Power, signals and air enter a gantry robot at one of its columns. This panel carries the units there. It lies flat on the steel column's outer face, 350 mm wide, which covers most of its back.

Positions in mm from a point on the column's centre line, 1,850 over the floor; x to the right, y up:

- Junction box, 440 x 200, at (0, -330): four M6, 370 x 140.
- Stop station at (0, -560): two M6, 96 apart across.
- Air valve at (148.5, -130): two M6, 94 apart upright.
- Cable duct, 390 x 680, at (0, 280): four M8, 360 x 560.
- Cable clamp at (0, 575): four M6, 216 x 54.
- Earth screw M8 at (-148.5, -506); its lug needs bare metal.

Screws reach up to 9.2 mm into the panel. Dusty hall. Twelve a year.

Since the column covers most of the back, the screws get their threads in the panel itself. That sets the thickness: 10 mm takes the longest screw, 9.2 mm deep, before it touches the column. Nuts or weld studs aren't needed.

The plate is 460 mm wide, 10 mm more than the junction box on each side, and so stands 55 mm past the column left and right. At 1,300 mm it reaches from below the stop station to above the cable clamp. The corners are rounded to 15 mm.

It is S235, laser-cut to its outline. The 17 holes are drilled right through and tapped before the panel is welded on, as the column then closes nine of them from behind and leaves a tap no room to run out. The welds along the column stop 20 mm short of the holes beside it. The panel is painted with the column, with its threads plugged and a spot 50 mm across masked round the earth screw, so that the lug, which reaches 24 mm from the screw's centre, lies wholly on bare metal.

CAD program (OpenSCAD, mm):

```openscad
// Feed panel.

$fn = 96;

BOX_BOLTS = [370, 140];
PANEL = [460, 1300, 10];
PANEL_CORNER = 15;
PANEL_BOX = -330;
PANEL_DUCT = 280;
PANEL_BUTTON = -560;
DUCT_BOLTS = [560, 360];
BUTTON_BOLTS = [[-48, 0], [48, 0]];
AIR_INLET = [36, 70, 55];
PANEL_INLET = [148.5, -130];
CABLE_CLAMP_BOLTS = [216, 54];
PANEL_CLAMP = 575;
BASE_EARTH = [-148.5, -176];

function row(count, pitch, middle = 0) =
    [for (k = [0 : count - 1]) middle + (k - (count - 1) / 2) * pitch];

function corners(a, b, x = 0, y = 0) =
    [for (u = row(2, a, x), v = row(2, b, y)) [u, v]];

function shifted(points, x, y) = [for (p = points) p + [x, y]];

function valve_bolts(size) = [for (y = row(2, size[1] + 24)) [0, y]];

module holes(points, d) {
    for (p = points)
        translate(p) circle(d = d);
}

module plate(a, b, t, corner) {
    linear_extrude(t)
        difference() {
            offset(r = corner)
                square([a - 2 * corner, b - 2 * corner], center = true);
            children();
        }
}

plate(PANEL[0], PANEL[1], PANEL[2], PANEL_CORNER) {
    holes(concat(
        corners(BOX_BOLTS[0], BOX_BOLTS[1], 0, PANEL_BOX),
        shifted(BUTTON_BOLTS, 0, PANEL_BUTTON),
        shifted(valve_bolts(AIR_INLET), PANEL_INLET[0], PANEL_INLET[1])
    ), 6);
    holes(corners(CABLE_CLAMP_BOLTS[0], CABLE_CLAMP_BOLTS[1], 0, PANEL_CLAMP), 6);
    holes(concat(
        corners(DUCT_BOLTS[1], DUCT_BOLTS[0], 0, PANEL_DUCT),
        shifted([BASE_EARTH], 0, PANEL_BOX)
    ), 8);
}
```
